A robot's shoulder motor sticks out through one cheek, and leads arch over it. They need a closed cover. Take the cheek's flat face as zero height and the shoulder axis as origin, with x toward the lead hole.

- A square guard, 80 x 80 mm, turns about the axis and reaches 54 high. The motor's own leads loop out beside the guard and turn with it, to 71 mm from the axis at 42 high.
- Leads cross above it in a bundle 20 mm deep, up to 75 high.
- They enter the cheek through a 36 mm hole at x 103.
- The cheek has M4 threads at (−80, 0), (−25, ±76) and (104, ±52).
- On the side away from the lead hole, the cheek's flat ends 80 mm from the axis and rounds off with a 7 mm radius.

The cover carries no load but takes knocks from people and boxes. It keeps dust out, must come off with one hex key and should need no painting. Make 300 a year; a tool of up to 15,000 dollars is allowed.

A round cap that reached past the lead hole would be about 260 mm across. I use an oval instead: radii of 84 and 82 mm, 48 mm apart, so 214 x 168 mm. It is 78 mm high with a 2.5 mm wall, which leaves 75.5 mm inside, just over the leads. The room beside the guard sets the cone's inset, which is 20 mm. With 27 mm the cone's inside would be only 71 mm from the axis at 42 high, and the motor's power lead would rub on it by about 0.5 mm near both ends of the arm's swing. The 20 mm inset leaves 2 mm there, and 1.5 mm where the lead passes a screw well.

I mould it in coloured ABS, so there is no paint to chip. At this depth a vacuum-formed shell would thin at the corners and still need its screw seats added. The shape draws straight off the core: the 22 mm skirt leans 1° and the cone above leans in by 20 mm.

Five wells run down the outside to the screws. Each head bears on 3 mm of plastic near the rim, so tightening presses the wells' feet on the cheek and does not bend the roof.

On the side away from the lead hole the rim lies beyond the cheek's flat, over its rounded edge, and stands 0.1 mm clear at its inside and 1.2 mm at its outside. Bare, that gap would let dust in, so the rim goes on a bead of neutral-cure silicone. Release wax on the cheek keeps the bead on the rim, so that the cap still lifts off once its screws are out.

CAD program (build123d, mm):

```python
"""Shoulder cap. Its rim goes on a bead of neutral-cure silicone."""

import math
from build123d import *

CLEARANCE = {2.5: 2.9, 3: 3.4, 4: 4.5, 5: 5.5, 6: 6.6, 8: 9, 10: 11}
SHOULDER_LOBE = 48
SHOULDER_CAP = dict(r=(84, 82), length=SHOULDER_LOBE, high=78, skirt=22, inset=20, eye=0, screw=4,  # with an inset of 27 the cone would rub on the motor's power lead
                    screws=[(-80, 0), (-25, 76), (-25, -76), (104, 52), (104, -52)])


def polar(r, angle, x=0, y=0):
    return x + r * math.cos(math.radians(angle)), y + r * math.sin(math.radians(angle))


def on_z(points, z, out=1):
    """Places on a face square to z; the z of each place points out of the face."""
    return [Plane((x, y, z), x_dir=(1, 0, 0), z_dir=(0, 0, out)).location for x, y in points]


def outline(points):
    """A polygon; a third number rounds that corner."""
    with BuildSketch() as sketch:
        with BuildLine():
            Polyline(*[p[:2] for p in points], close=True)
        make_face()
        for x, y, r in (p for p in points if len(p) > 2 and p[2]):
            fillet(sketch.vertices().sort_by_distance((x, y, 0))[0], r)
    return sketch.face()


def oval(r0, r1, length, angle=0, x=0, y=0):
    """Two circles and their tangents; the second lies length away, at angle."""
    flank = math.degrees(math.acos((r0 - r1) / length))
    with BuildSketch() as sketch:
        with BuildLine():
            first = ThreePointArc(polar(r0, flank), (-r0, 0), polar(r0, -flank))
            second = ThreePointArc(polar(r1, -flank, length), (length + r1, 0), polar(r1, flank, length))
            Line(first @ 1, second @ 0)
            Line(second @ 1, first @ 0)
        make_face()
    return Pos(x, y) * Rot(0, 0, angle) * sketch.face()


def chamfered(profile):
    """A turned profile of (r, z), with a chamfer at each corner that has a third number."""
    points = []
    for before, (r, z, *size), after in zip(profile[-1:] + profile[:-1], profile, profile[1:] + profile[:1]):
        for other in (before, after) if size else ():
            share = size[0] / math.hypot(other[0] - r, other[1] - z)
            points.append((r + (other[0] - r) * share, z + (other[1] - z) * share))
        if not size:
            points.append((r, z))
    return points


def lathe(profile, on=Plane.XY, mode=Mode.ADD, rounded=False):
    """Revolves (r, z) about the normal of on; third numbers are chamfers, or radii if rounded."""
    face = outline(profile if rounded else chamfered(profile))
    revolve(on.location * (Plane.XZ * face), Axis(on.origin, on.z_dir), mode=mode)


def upright(face, z0, z1, mode=Mode.ADD, taper=0):
    extrude(Plane.XY.offset(z0) * face, z1 - z0, dir=(0, 0, 1), taper=taper, mode=mode)


def bore_all(places, profile):
    cutter = Solid.revolve(Plane.XZ * outline(profile), 360, Axis.Z)
    add([place * cutter for place in places], mode=Mode.SUBTRACT)


def cover_outline(cover, angle, x=0, z=0, more=0):
    return oval(cover["r"][0] + more, cover["r"][1] + more, cover["length"], angle, x, z)


COVER_WALL, COVER_SEAT = 2.5, 3  # the screws' heads bear this far above the rim
sizes = SHOULDER_CAP

high, inset, skirt, m = sizes["high"], sizes["inset"], sizes["skirt"], sizes["screw"]
slope = math.atan2(high - skirt, inset)
wells = on_z(sizes["screws"], COVER_SEAT)
with BuildPart() as part:
    upright(cover_outline(sizes, 0), 0, skirt, taper=1)
    extrude(part.faces().sort_by(Axis.Z)[-1], high - skirt, taper=90 - math.degrees(slope))
    with BuildPart(mode=Mode.SUBTRACT) as room:
        knee = skirt - COVER_WALL * math.tan(math.pi / 4 - slope / 2)
        upright(cover_outline(sizes, 0, more=-COVER_WALL), 0, knee, taper=1)
        extrude(room.faces().sort_by(Axis.Z)[-1], high - COVER_WALL - knee, taper=90 - math.degrees(slope))
        bore_all(wells, [(0, -COVER_SEAT), (m + 2.2, -COVER_SEAT), (m + 2.7 + high / 100, high), (0, high)])
    bore_all(wells, [(0, high), (m + 0.5 + high / 100, high), (m + 0.2, 0), (CLEARANCE[m] / 2, 0), (CLEARANCE[m] / 2, -COVER_SEAT), (0, -COVER_SEAT)])
    if sizes["eye"]:
        lathe([(sizes["eye"] - 1.2, high + 1), (sizes["eye"] - 0.6, high - 0.7), (sizes["eye"], high - 0.7), (sizes["eye"] + 0.5, high + 1)], mode=Mode.SUBTRACT)
    for s, t, d, deep in sizes.get("dimples", []):
        bore_all(on_z([(s, t)], high), [(0, 1), (d / 2 + 0.1, 1), (d / 2, -deep), (0, -deep)])

result = part.part
```
